Background: a quarter-turn vacuum valve has one renewable seal, clamped between two body halves. It must seal the shut disc, both stem ends and the body joint.

Sizes are from the centre of the bore:
- Pocket: 62 mm diameter, 18 mm wide when closed. At each end a groove runs on to 11.5 mm from the mid-plane, its inner flank at 30° from 51.1 to 54 mm diameter.
- Disc: spherical rim of 48.5 mm, turning 90° about a cross axis.
- Stem and pivot: 11.85 mm, leaving through the seat on opposite sides. Flat shoulders of the disc stand 23.2 mm out.
- The seal must not be drawn into the bore by vacuum, nor trap gas behind it.
- Air, nitrogen and argon, 1 bar either way, -20 to 120 °C.
- 2,000 a year.

Silicone of 70 Shore A stays elastic over the whole range. Compression moulding gives the ring in one shot, with two core pins for the stem holes.

Width is 20 mm for the 18 mm pocket, a 10% squeeze. The lips reach 22.5 mm across and are wedged about 20% thinner by the groove flanks, which anchors the ring against suction.

The bore is moulded at 48 mm. The disc is already 0.5 mm larger, and clamping tightens the bore further. The stem holes are 11 mm, so they grip the 11.85 mm stem. Round each hole the bore has a flat pad, 22.5 mm from the centre. The disc's shoulders at 23.2 mm press 0.7 mm into it, a second seal at the stem.

Two small flutes down the outside, at right angles to the stem, let air out of the lip grooves to the body joint.

The part in CadQuery (millimetres):

```python
"""Seat."""

from math import radians, tan
import cadquery as cq

BORE_D = 48
PLATE_D = 94
POCKET_D = 62
WEDGE = 30
SEAT_BORE_D, SEAT_W = BORE_D, 20
SEAT_D, LIP_D, LIP_W = POCKET_D - 0.2, 50, 22.5
SEAT_FILLET, LIP_FILLET, VENT_D = 1, 0.5, 1.5
SEAT_HOLE_D, SEAT_PAD_X, PAD_FILLET = 11, 22.5, 6

rim = (SEAT_D / 2, LIP_W / 2)
lip = (LIP_D / 2 + (LIP_W - SEAT_W) / 2 * tan(radians(WEDGE)), LIP_W / 2)

seat = (
    cq.Workplane("XZ")
    .polyline([
        (0, -SEAT_W / 2),
        (LIP_D / 2, -SEAT_W / 2),
        (lip[0], -lip[1]),
        (rim[0], -rim[1]),
        rim,
        lip,
        (LIP_D / 2, SEAT_W / 2),
        (0, SEAT_W / 2),
    ])
    .close()
    .revolve(360, (0, 0, 0), (0, 1, 0))
)
seat = seat.faces(">Z or <Z").edges(cq.selectors.RadiusNthSelector(1)).fillet(SEAT_FILLET)
seat = seat.faces(">Z or <Z").edges(cq.selectors.RadiusNthSelector(0)).fillet(LIP_FILLET)

# a flat pad lies under each shoulder of the disc
bore = (
    cq.Workplane("XY")
    .circle(SEAT_BORE_D / 2)
    .extrude(LIP_W, both=True)
    .intersect(cq.Workplane("XY").box(2 * SEAT_PAD_X, POCKET_D, 3 * LIP_W))
    .edges("|Z")
    .fillet(PAD_FILLET)
)

# flutes vent the lip grooves to the body joint
vents = (
    cq.Workplane("XY")
    .pushPoints([(0, SEAT_D / 2), (0, -SEAT_D / 2)])
    .circle(VENT_D / 2)
    .extrude(LIP_W, both=True)
)

hole = cq.Workplane("YZ").circle(SEAT_HOLE_D / 2).extrude(PLATE_D / 2, both=True)

result = seat.cut(bore).cut(vents).cut(hole)
```
